A spring mechanism has its spindles in bushes in two 8 mm steel plates, and three of these parts, 3,000 a year, hold the plates 136 mm apart, parallel and in register. Each sits in a reamed 14 mm hole in either plate, on a flat seat up to 32 mm across, and an M10 × 25 bolt with 4.2 mm of washers comes through each plate from outside; from the main spindle the three places are at (−79, −187), (98, −132) and (−12, 58) mm. When the operating lever strikes its stop, the front plate is pushed sideways with about 2.3 kN, and the whole works in dry gas.

Register matters more than strength, since any shift between the plates binds the spindles. Bolts alone would leave clearance, so each end has a square face with a 13.96 mm spigot that fits the reamed hole. The spigot is 4 mm long, half the plate, so the bolt always clamps the plate on the shoulder.

The body is 20 mm round and 136 mm between shoulders. Shared by three, 2.3 kN bends each end with 770 N × 68 mm = 52 N·m. At the tapped end, the weakest section, that is about 70 MPa, which free-cutting steel bears easily. So I choose it for quick turning from bar, with zinc on top.

The M10 threads are 20 mm deep from each spigot's end. The bolts use 16.8 mm of that and can't bottom.

The model, in OpenSCAD:

```openscad
// Pillar.

$fn = 96;

COARSE = [[3, 0.5], [4, 0.7], [5, 0.8], [6, 1], [8, 1.25], [10, 1.5], [12, 1.75], [14, 2]];
RUN = 0.04;  // what a spigot is under its hole
PILLAR_D = 20;
PILLAR_L = 136;
PILLAR_TAP = 20;
PILLAR_SPIGOT = 14;
PILLAR_SPIGOT_L = 4;
EPS = 0.01;


// A blind thread, down from z = 0, with its core hole three pitches deeper.
module tapped(d, depth) {
    pitch = lookup(d, COARSE);
    core = (d - pitch) / 2;
    floor_z = -depth - 3 * pitch;
    rotate_extrude()
        polygon([
            [0, EPS], [d / 2, EPS], [d / 2, -depth], [core, -depth],
            [core, floor_z], [0, floor_z - 0.6 * core]
        ]);
}


difference() {
    union() {
        cylinder(d = PILLAR_D, h = PILLAR_L);
        translate([0, 0, -PILLAR_SPIGOT_L])
            cylinder(d = PILLAR_SPIGOT - RUN, h = PILLAR_L + 2 * PILLAR_SPIGOT_L);
    }
    translate([0, 0, PILLAR_L + PILLAR_SPIGOT_L])
        tapped(10, PILLAR_TAP);
    translate([0, 0, -PILLAR_SPIGOT_L])
        rotate([180, 0, 0])
            tapped(10, PILLAR_TAP);
}
```
